This one-piece cover, 300 a year, forms the deck and raised sides of an arm-training table and takes 300 N from a leaning hand. From the deck's middle (x right, y rear, z up), 20 mm wide bearers touch it at z = −3 and x = 0, ±118, ±235, ±314, ±393, and tubes at z = 71, x = ±433; M4 posts stand at x = 0, ±235 (y −275, 124) and ±393 (y −100, 124). An 808 mm wide bridge sweeps from y = −335 to 280; its arms, 5 mm thick and 110 wide, pass the side walls at z = 9 to 14, between y = −259 and 269, and reach in to x = ±353 when the cover is lifted off. The right wall takes 22 mm buttons at (y, z) = (−277, −9), (−211, −8), (−157, −7) and a 10 mm lamp at (−250, −3); the undercover meets it 1,100 mm wide, at z = −30 in front and 22 behind; finger gaps are under 8 or at least 25 mm.

At 1.1 m wide and 300 a year, thermoforming suits: one cheap tool, then a router cuts seam, slots and holes. The walls are 3 mm ABS V0, a flame-retardant grade, formed from 5 mm sheet: forming stretches it to about 1.5 times its flat area, so 3 mm sheet would end at about 2 mm. The sheet need not be stiff by itself, since the deck spans at most 98 mm between bearers and the sides lie on the tubes.

Forming asks for 2° of draft and generous radii, up to 100 mm at the front of the sides, where the patient's arms pass.

The deck is 816 mm wide, 4 mm clear of the bridge at each end. The rear ridge starts at y = 305, which leaves the 25 mm for fingers.

The sides run straight to the front edge, 816 mm apart at the deck, so the gap there stays at 4 mm over the bridge's whole sweep; at the deck, the 12 mm rounding of their edges opens it past 8 mm only in the last 3 mm. Sides that flare out toward the patient from y = −278 would give the arms more room, but the bridge comes forward to −335, and beside its front corners the gap would grow to about 16 mm. A finger there could be drawn in as the bridge goes back.

The wall slots are 7.8 mm high: too low for a finger, with 1.4 mm above and below the arms. The arms would trap the cover, so each slot opens into a 144 mm long window that reaches in to x = 314. The cover lifts off over them, and separate hatches close the windows.

The part in CadQuery (millimetres):

```python
"""Top shell."""

import math
import cadquery as cq

WALL = 3  # of all formed shells
DRAFT = 2
LEAN = math.tan(math.radians(DRAFT))
SEAM_GAP = 0.6
TABLE_X, TABLE_REAR_X, TABLE_FRONT, TABLE_REAR = 550, 546, -349, 380  # at the height of the front seam
TABLE_TAPER = (TABLE_X - TABLE_REAR_X) / (TABLE_REAR - TABLE_FRONT)
FRONT_SAG = 25  # the front edge is hollowed for the patient
SHOULDER_X, SHOULDER_H = 408, 74  # straight to the front edge, so that no finger fits beside the bridge
NOSE_R, SIDE_R, REAR_R, EDGE_R = 100, 32, 26, 12
RIDGE_Y, RIDGE_H, RIDGE_X, RIDGE_RAMP, RIDGE_R = 305, 44, 325, 58, 40
POCKET_R, FOOT_R = 15, 4
SEAM_FRONT, SEAM_REAR, SEAM_Y0, SEAM_Y1, SEAM_R = -30, 22, -110, 110, 350  # the seam climbs between these y
CLEAR = {3: 3.4, 4: 4.5, 5: 5.5, 6: 6.6, 8: 9}
MEMBER_YS = (-275, -60, 124, 326)
DECK_SCREW_X = 235
DECK_EDGE_X = 393
DECK_SCREWS = [(s * DECK_SCREW_X, MEMBER_YS[k]) for k in (0, 2) for s in (-1, 0, 1)]
HATCH_X, HATCH_W, HATCH_R = (DECK_SCREW_X + DECK_EDGE_X) / 2, 144, 5  # the top shell goes on and off over the bridge's arms here
NUTTED_YS = (-100, -MEMBER_YS[1])  # the first is that of the front posts at the deck's edges; the second is not used here
DECK_SCREWS += [(s * DECK_EDGE_X, y) for y in (NUTTED_YS[0], MEMBER_YS[2]) for s in (-1, 1)]  # hold the deck's edges down along the wall slots
WALL_SLOT_Z, WALL_SLOT_H = 7.6, 7.8  # too low for a finger
WALL_SLOT_Y, WALL_SLOT_R, WALL_SLOT_DEEP = (-258, 268), 25, 6
STOP_AT, LAMP_AT, START_AT, LIFT_AT = (-277, -9), (-250, -3), (-211, -8), (-157, -7)
BUTTON_HOLE, LAMP_HOLE = 22.3, 10.2  # IEC 60947-5-1 holes for the 22 mm buttons


def creases(body, test=lambda p: True):
    """The sharp edges of a solid whose middles pass the test."""
    shape = body.val()

    def sharp(edge):
        f = edge.ancestors(shape, "Face").Faces()
        return len(f) == 2 and test(p := edge.positionAt(0.5)) and f[0].normalAt(p).dot(f[1].normalAt(p)) < 0.99

    return body.edges().filter(sharp)


def wall_x(y, z):
    """The outside of the right shoulder."""
    return TABLE_X - TABLE_TAPER * (y - TABLE_FRONT) - LEAN * (z - SEAM_FRONT)


def table_plan(inset, z):
    """The table's outline at the height of the front seam, drawn in by inset and laid at z."""
    front, rear = TABLE_FRONT + inset, TABLE_REAR - inset
    front_x, rear_x = [wall_x(y, SEAM_FRONT) - inset for y in (front, rear)]
    return (
        cq.Workplane("XY", origin=(0, 0, z))
        .moveTo(-front_x, front)
        .threePointArc((0, front + FRONT_SAG), (front_x, front))
        .lineTo(rear_x, rear)
        .lineTo(-rear_x, rear)
        .close()
    )


def pocket_plan(grow):
    """The outline of the pocket between the shoulders, widened by grow."""
    right = [(SHOULDER_X + grow, TABLE_FRONT - 50 - grow), (SHOULDER_X + grow, RIDGE_Y + grow)]
    return (
        cq.Sketch()
        .polygon([*right, *[(-x, y) for x, y in right[::-1]], right[0]])
        .vertices(">Y")
        .fillet(POCKET_R + grow)
        .reset()
    )


def seam_side(gap):
    """All that lies below the seam between top shell and undercover; the seam is raised by gap."""
    return (
        cq.Workplane("YZ")
        .polyline([(-500, -200), (500, -200), (500, SEAM_REAR + gap), (SEAM_Y1, SEAM_REAR + gap), (SEAM_Y0, SEAM_FRONT + gap), (-500, SEAM_FRONT + gap)])
        .close()
        .extrude(TABLE_X + 50, both=True)
        .edges("|X")
        .filter(lambda e: SEAM_Y0 - 1 < e.Center().y < SEAM_Y1 + 1)
        .fillet(SEAM_R)
    )


def top_form(t):
    """The top shell as a solid, t inside its outer face."""
    foot, top = SEAM_FRONT - 12, SHOULDER_H - t
    shift = t * math.tan(math.atan2(SHOULDER_H - RIDGE_H, RIDGE_RAMP) / 2)
    form = table_plan(t - 12 * LEAN, foot).extrude(top - foot, taper=DRAFT)
    form = form.faces(">Z").edges("<Y").fillet(NOSE_R - t)

    # the rear ridge is lower than the shoulders
    low, high = RIDGE_X + shift, RIDGE_X + RIDGE_RAMP + shift
    saddle = (
        cq.Workplane("XZ", origin=(0, RIDGE_Y - 60, 0))
        .polyline([(-low, RIDGE_H - t), (low, RIDGE_H - t), (high + RIDGE_RAMP, 2 * SHOULDER_H - RIDGE_H - t), (-high - RIDGE_RAMP, 2 * SHOULDER_H - RIDGE_H - t)])
        .close()
        .extrude(-200)
        .edges("|Y")
        .edges("<Z")
        .fillet(RIDGE_R + t)
    )
    form = form.cut(saddle)

    pocket_h = SHOULDER_H + 20
    pocket = (
        cq.Workplane("XY", origin=(0, 0, -t))
        .placeSketch(pocket_plan(t), pocket_plan(t + pocket_h * LEAN).moved(cq.Location((0, 0, pocket_h))))
        .loft(ruled=True)
        .faces("<Z")
        .edges()
        .fillet(FOOT_R + t)
    )
    form = form.cut(pocket)

    form = (
        form.edges("|Y")
        .filter(lambda e: e.Center().z > top - 0.1 and abs(abs(e.Center().x) - high) < 1 and e.Center().y > RIDGE_Y - 20)
        .fillet(RIDGE_R - t)
    )
    form = creases(form, lambda p: abs(p.x) > TABLE_X - 16 and p.z > foot + 1 and p.y < TABLE_REAR - 20).fillet(SIDE_R - t)
    form = creases(form, lambda p: p.y > TABLE_REAR - 20 and p.z > foot + 1).fillet(REAR_R - t)
    return creases(form, lambda p: p.z > foot + 1).fillet(EDGE_R - t)


def on_right_wall(y, z):
    """A workplane on the outside of the right shoulder; z points out, y up."""
    return cq.Workplane(cq.Plane(origin=(wall_x(y, z), y, z), xDir=(-TABLE_TAPER, 1, 0), normal=(1, TABLE_TAPER, LEAN)))


def wall_bore(at, d):
    """A tool for a hole through the right shoulder."""
    return on_right_wall(*at).workplane(offset=1).circle(d / 2).extrude(-2 * WALL)


def hatch_windows():
    """Through the deck, and through the wall up to its slot."""
    length = SHOULDER_X + 2 * HATCH_R - HATCH_X
    return (
        cq.Workplane("XY")
        .pushPoints([(s * (HATCH_X + length / 2), 0) for s in (-1, 1)])
        .rect(length, HATCH_W)
        .extrude(WALL_SLOT_Z + 1, both=True)
        .edges("|Z")
        .fillet(HATCH_R)
    )


shell = top_form(0).cut(top_form(WALL))

# the seam is trimmed in the outer wall only
inside = cq.Workplane("XY").box(2 * SHOULDER_X + 60, 2 * RIDGE_Y + 20, 4 * SHOULDER_H)
shell = shell.cut(seam_side(SEAM_GAP / 2).cut(inside))

# the bridge reaches into the shoulders here
wall_slots = (
    cq.Workplane("XY", origin=(0, sum(WALL_SLOT_Y) / 2, WALL_SLOT_Z))
    .rarray(2 * (SHOULDER_X + WALL_SLOT_DEEP - WALL_SLOT_R), 1, 2, 1)
    .slot2D(WALL_SLOT_Y[1] - WALL_SLOT_Y[0] + 2 * WALL_SLOT_R, 2 * WALL_SLOT_R, 90)
    .extrude(WALL_SLOT_H)
)
shell = shell.cut(wall_slots).cut(hatch_windows())

deck_holes = cq.Workplane("XY", origin=(0, 0, 1)).pushPoints(DECK_SCREWS).circle(CLEAR[4] / 2).extrude(-2 * WALL)
shell = shell.cut(deck_holes)

for at in (STOP_AT, START_AT, LIFT_AT):
    shell = shell.cut(wall_bore(at, BUTTON_HOLE))
shell = shell.cut(wall_bore(LAMP_AT, LAMP_HOLE))

result = shell
```
